We need a seat for the hydraulic valve bank of a tracked mining machine. Take the datum midway between two upright frame rails, level with their top edges. The rails are 25 mm thick, with inner faces 355 mm either side of the datum, and they run fore and aft.

The bank stands centred over the datum. Its foot is 530 mm across the machine, 240 mm fore and aft and 15 mm thick, with four 17.5 mm holes on 480 × 180 mm. It weighs 85 kg; allow three times that for shocks on rough ground. Hoses drop between the rails from 180 mm ahead of the datum and from 190 mm behind it. Once the housing is closed nobody can reach underneath, yet the bank must come off from above. Oil and water get everywhere. Six a year.

The bank has to bridge 710 mm and come off from above, so I use one flat S355 plate with threads in it: no nuts below and no brackets.

It is 740 mm wide. That puts 15 mm on each rail and leaves 10 mm of the rail's edge bare for a fillet weld. Fore and aft it is 280 mm, which frames the 240 mm foot and stays 40 mm clear of the nearest hoses.

Strength does not set the thickness. Three times 85 kg in mid-span is 2.5 kN, or 444 Nm, and gives 24 MPa in a 20 mm plate. The threads do: four M16 on 480 × 180 mm get 20 mm of engagement, 1.25 diameters, where a 10 mm plate would give little over half a diameter. The plate is cut to a plain rectangle, welded to the rails, then tapped so that heat cannot shift the pattern, and painted with the frame.

CAD program (CadQuery, mm):

```python
"""Valve deck."""

import cadquery as cq

VALVE_BOLTS = (480, 180)
VALVE_DECK = (740, 280, 20)


def plate(w, h, t, d, spacing):
    """A rectangular plate about its middle, with holes of one size."""
    return (
        cq.Workplane("XY")
        .rect(w, h)
        .rarray(*spacing, 2, 2)
        .circle(d / 2)
        .extrude(t)
    )


def make_valve_deck():
    """Lies on the rails at z = 0, and carries the valve bank on four M16 threads."""
    return plate(*VALVE_DECK, 16, VALVE_BOLTS)


result = make_valve_deck()
```
